This arm carries the left drive wheel of a floor robot, left as seen from its front, and lets it drop 18 mm into hollows. Positions are from the pivot axis, and outward from the frame's face. The pivot is a 12 mm shaft with 44 mm free from the face outward, for the arm and two flanged bushes, 14 mm outside. The motor's axle lies 70 behind, level with the pivot: 14 mm round, with flats 12 apart above and below, from 27 to 55 outward. The wheel spans 57 to 99. A clamp plate under the axle takes two M5 screws, 23 apart, at 42. Above the axle, at 43, a 15 × 8 mm rubber buffer with an M4 stud meets a fixed bolt 21 up; a 20 mm spring surrounds it. An 8 mm stop screw sits 22 ahead and 36 up. The wheel carries 270 N, doubled over bumps, and 12 N m. Yearly need: 3,000, in wet surroundings.

Hub, web and axle saddle make an awkward shape to machine from solid, so at 3,000 a year I die-cast it in A380. The web is 8 mm thick and drafted both ways from its middle; small pockets core the saddle's shoulders.

The axle slot is milled 14.1 mm wide and open below. The saddle's foot stays 0.5 mm above the clamp plate, so the plate always grips the axle's flat.

A 21 mm hole round the stop screw gives 6.5 mm of play each way at a 42 mm radius. It is set 6 degrees round, so the arm can drop 15 degrees: 70 × sin 15° = 18 mm.

The buffer sits 35 mm inside the wheel's middle, so 540 N twists the web with 19 N m. At its neck, about 18 × 8 mm, that is roughly 65 MPa in shear. Peak motor torque adds bending there, so this weak section needs a drop test. The sum also leaves out the notch where the web meets saddle and hub. Sharp inner corners there would raise the stress further and invite cracks in the casting, so they have 3 mm fillets. The saddle's upper corner toward the pivot is nearly square, so that the web's top edge runs into it without a notch.

The model, in CadQuery:

```python
"""Left arm, drawn in its place on the robot, which faces -y. Outward is -x: the frame's face lies at x = -125, the pivot axis at y = -70, z = 85.5."""

import math
import cadquery as cq

X = cq.Vector(1, 0, 0)
Z = cq.Vector(0, 0, 1)
SIDES = (-1, 1)
DRAFT = math.tan(math.radians(1))
PITCH = {3: 0.5, 4: 0.7, 5: 0.8, 6: 1, 8: 1.25}
FLOOR = 3  # top of the floor plate, on which the robot stands

WHEEL_D = 165
AXLE_D = 14
AXLE_Z = FLOOR + WHEEL_D / 2
PIVOT_Y, PIVOT_D, ARM_HUB_X, ARM_WEB_X, ARM_END_X = -70, 12, (126.2, 168), (152, 160), 180
STOP_AT = (PIVOT_Y - 22, AXLE_Z + 36)
STOP_HOLE = 21
STOP_LEAD = 6
SPRING_X = 168
SPRING_SEAT = AXLE_Z + 13
AXLE_FLATS, AXLE_PLAY, CLAMP_GAP, CLAMP_X, CLAMP_PITCH = 12, 0.1, 0.5, 167, 23  # a plate clamps the axle's flats into a slot of the arm
ROOT_R = 3  # fillets where the web meets hub and saddle


def stop_hole_at():
    """The stop's place, turned about the pivot by its lead."""
    u, v = STOP_AT[0] - PIVOT_Y, STOP_AT[1] - AXLE_Z
    c, s = math.cos(math.radians(STOP_LEAD)), math.sin(math.radians(STOP_LEAD))
    return PIVOT_Y + u * c - v * s, AXLE_Z + u * s + v * c


def outline(corners, on):
    """A face through (u, v) or (u, v, corner radius)."""
    face = cq.Face.makeFromWires(cq.Wire.makePolygon([cq.Vector(c[0], c[1], 0) for c in corners], close=True))
    for c in corners:
        if len(c) > 2 and c[2]:
            at = cq.Vector(c[0], c[1], 0)
            corner = min(face.Vertices(), key=lambda v: (v.Center() - at).Length)
            face = face.fillet2D(c[2], [corner])
    return face.moved(cq.Location(on))


def side(x):
    """The plane at x, drawn in y and z."""
    return cq.Plane.named("YZ", origin=(x, 0, 0))


def taper(*sections):
    """A drafted solid through (corners, plane) pairs."""
    return cq.Solid.makeLoft([outline(*s).outerWire() for s in sections], True)


def cone(d, at, way, d_end):
    """A cone from a point along a vector."""
    return cq.Solid.makeCone(d / 2, d_end / 2, way.Length, cq.Vector(*at), way.normalized())


def grown(corners, by):
    """An outline, counter-clockwise, moved outward."""
    out = []
    for p, c, n in zip([corners[-1], *corners], corners, [*corners[1:], corners[0]]):
        a = cq.Vector(c[0] - p[0], c[1] - p[1], 0).normalized().cross(Z)
        b = cq.Vector(n[0] - c[0], n[1] - c[1], 0).normalized().cross(Z)
        v = cq.Vector(c[0], c[1], 0) + (a + b) * (by / (1 + a.dot(b)))
        out.append((v.x, v.y, max(c[2] + by, 0.5) if len(c) > 2 and c[2] else 0))
    return out


def tapped_hole(size, depth):
    """A blind hole, up from the origin, that ends in the drill's point."""
    drill = size - PITCH[size]
    end = depth + 3 * PITCH[size]
    return (
        cq.Workplane("XZ")
        .polyline([(0, 0), (size / 2, 0), (size / 2, depth), (drill / 2, depth), (drill / 2, end), (0, end + 0.3 * drill)])
        .close()
        .revolve(360, (0, 0), (0, 1))
    )


def hub_half(at, way):
    """The hub from the web's middle to one end, with the fillet round its foot."""
    length = way.Length
    face = (ARM_WEB_X[1] - ARM_WEB_X[0]) / 2 - 0.05  # the fillet runs into the web's face
    profile = [(0, 0), (12.1 + ROOT_R, 0), (12.1 + ROOT_R, face), (12 - 2 * DRAFT * face, face, ROOT_R), (12 - 2 * DRAFT * length, length), (0, length)]
    half = cq.Solid.revolve(outline(profile, cq.Plane.named("XZ")), 360, cq.Vector(0, 0, 0), Z)
    return half.moved(cq.Location(cq.Plane(origin=at, normal=way.normalized())))


def saddle_fillet(foot):
    """Fills the corner between the web's outer face and the saddle, and runs into both; its ends lean for the die."""
    x, y, far = ARM_WEB_X[1] - 0.05, -16.85, ROOT_R + 0.1
    strip = (
        cq.Workplane("XY", origin=(0, 0, foot))
        .moveTo(x - 1, y - far)
        .lineTo(x, y - far)
        .lineTo(x, y - ROOT_R)
        .tangentArcPoint((x + ROOT_R, y), relative=False)
        .lineTo(x + far, y)
        .lineTo(x + far, y + 1)
        .lineTo(x - 1, y + 1)
        .close()
        .extrude(20)
    )
    z0, z1 = foot + 0.3, SPRING_SEAT - 0.3
    ends = [(-24, z0), (-10, z0), (-10, z1), (-24, z1)]
    return strip.intersect(taper((ends, side(x - 2)), (ends, side(x)), (grown(ends, -2), side(x + far + 0.1))))


def arm_casting(foot):
    (h0, h1), (w0, w1), mid, (y, z) = ARM_HUB_X, ARM_WEB_X, sum(ARM_WEB_X) / 2, stop_hole_at()
    web = [(PIVOT_Y - 9, AXLE_Z - 18, 15), (-22, foot + 0.1), (-14, foot + 0.1), (-14, SPRING_SEAT - 0.4), (PIVOT_Y + 14, AXLE_Z + 20, 20), (y + 7, z + 23, 16), (y - 24, z + 6, 16)]
    saddle = [(-17, foot, 1.5), (17, foot, 1.5), (17, SPRING_SEAT, 7.5), (-17, SPRING_SEAT, 1.5)]  # nearly square where the web's top edge runs in, so that no notch is left
    arm = (
        cq.Workplane(obj=taper((grown(web, -0.15), side(w0)), (web, side(mid)), (grown(web, -0.15), side(w1))))
        .union(hub_half((mid, PIVOT_Y, AXLE_Z), X * (h0 - mid)))
        .union(hub_half((mid, PIVOT_Y, AXLE_Z), X * (h1 - mid)))
        .union(taper((grown(saddle, -0.15), side(w0)), (saddle, side(mid)), (grown(saddle, -0.35), side(ARM_END_X))))
        .union(saddle_fillet(foot))
    )
    for s in SIDES:
        arm = arm.cut(cone(STOP_HOLE, (mid, y, z), X * (s * 5), STOP_HOLE + 0.4))
        # pockets core the saddle's shoulders from both ends
        for x, deep in ((w0, 10.5), (ARM_END_X, -8.5)):
            arm = arm.cut(cone(4.6, (x, s * 11.6, AXLE_Z + 3.5), X * deep, 4))
    return arm


def make_arm_right():
    foot = AXLE_Z - AXLE_FLATS / 2 + CLAMP_GAP
    pivot = cq.Workplane("YZ", origin=(ARM_WEB_X[1], PIVOT_Y, AXLE_Z)).circle(PIVOT_D / 2 + 1).extrude(40, both=True)
    axle_slot = (
        cq.Workplane("XY", origin=(ARM_WEB_X[0], 0, AXLE_Z - 20))
        .box(30, AXLE_D + AXLE_PLAY, 20 + AXLE_FLATS / 2, centered=(False, True, False))
    )
    spring_hole = cq.Workplane("XY", origin=(SPRING_X, 0, AXLE_Z)).circle(2).extrude(20)
    arm = arm_casting(foot).cut(pivot).cut(axle_slot).cut(spring_hole)
    for s in SIDES:
        arm = arm.cut(tapped_hole(5, 12).translate((CLAMP_X, s * CLAMP_PITCH / 2, foot)))
    return arm


part = make_arm_right()

result = part.mirror("YZ")
```
